The base of a stacked battery tower has to steer the first 39 kg module as two people lower it. One guide is needed at each end. Positions are from the tower's middle plane and the top of the base's shoulder.

- The module brings three tongues. One, 30 wide, has its outward face at 237.9, and its tip is bent about 4.5 inward. The other two have faces 110.2 apart and span 226 to 248.
- At both ends the three are centred 31 behind the tower's middle, so that a module that is the wrong way round lands on the guides and can't seat.
- The tongue tips lie 5.5 above the shoulder once seated. The guide must have caught them when the module is still 30 mm up, and leave about 0.6 play.
- Seated, the module's floor is 44 above the shoulder.
- The shoulder is 1.5 thick steel, flat underneath from 256.5 to the wall's inside at 268.8. A neck rises from it, with its inner face at 253.5.
- Loads: 190 N downward if a module is set on it the wrong way round; 200 N sideways at the top.
- 20,000 a year.

The tongues need an inner face, two ends and a top to slide on, and these can be fixed under the shoulder. One angle of 3 mm steel does both. DC01 stamps and spot welds well, and is powder coated with the base.

The upright's inner face lies at 238.5 and it is 109 long, which leaves 0.6 to each tongue. It rises 42 above the shoulder, so the tongues engage from about 36 mm up and 2 mm stays free under the module's floor. The upper corners are rounded to 15.5, which leads the two end tongues in.

The foot passes under the neck and ends 1.2 short of the wall. With 200 N at the top, about 45 above the foot, the bend sees 9,000 Nmm. On a section 109 × 3 that is 55 MPa.

The model, in FreeCAD:

```python
"""Base guide. Has the outline of a module's lifting handle, over which the next module's tongues slide higher up the tower, and guides and keys the first module;
its foot is spot welded under the shoulder, whose top lies on z = 0. x = 0 is the tower's middle; y = 0 is the guide's own, 31 behind the tower's"""

import FreeCAD as App
import Part
from FreeCAD import Vector

WIDTH = 540
WALL_T = 1.2
RIM_T = 1.5
NECK_IN = 15
NECK_X = WIDTH / 2 - NECK_IN - RIM_T
NECK_SCREW_H = 13.5  # above the shoulder
BEAM_T = 3
HANDLE_D = 7
HANDLE_SPAN = 102
HANDLE_R = 12
HANDLE_OFF = 11.5
HANDLE_UP = 25
GUIDE_X, GUIDE_L, GUIDE_H = NECK_X - HANDLE_OFF - HANDLE_D / 2, HANDLE_SPAN + HANDLE_D, NECK_SCREW_H + HANDLE_UP + HANDLE_D / 2  # a handle's inner side, length, top


def edges_at(shape, *points):
    """Edges whose middles lie on the given points."""
    return [e for e in shape.Edges if any(e.CenterOfMass.distanceToPoint(p) < 1e-3 for p in points)]


foot_end = WIDTH / 2 - 2 * WALL_T
top, bottom = -RIM_T, -RIM_T - BEAM_T  # of the foot
section = Part.makePolygon([
    Vector(GUIDE_X, -GUIDE_L / 2, bottom),
    Vector(foot_end, -GUIDE_L / 2, bottom),
    Vector(foot_end, -GUIDE_L / 2, top),
    Vector(GUIDE_X + BEAM_T, -GUIDE_L / 2, top),
    Vector(GUIDE_X + BEAM_T, -GUIDE_L / 2, GUIDE_H),
    Vector(GUIDE_X, -GUIDE_L / 2, GUIDE_H),
    Vector(GUIDE_X, -GUIDE_L / 2, bottom),
])
guide = Part.Face(section).extrude(Vector(0, GUIDE_L, 0))

# the bend, with an inside radius of one thickness
guide = guide.makeFillet(BEAM_T, edges_at(guide, Vector(GUIDE_X + BEAM_T, 0, top)))
guide = guide.makeFillet(2 * BEAM_T, edges_at(guide, Vector(GUIDE_X, 0, bottom)))

# the upper corners
x = GUIDE_X + BEAM_T / 2
corners = edges_at(guide, Vector(x, -GUIDE_L / 2, GUIDE_H), Vector(x, GUIDE_L / 2, GUIDE_H))
guide = guide.makeFillet(HANDLE_R + HANDLE_D / 2, corners)

result = guide
Part.show(result)
```
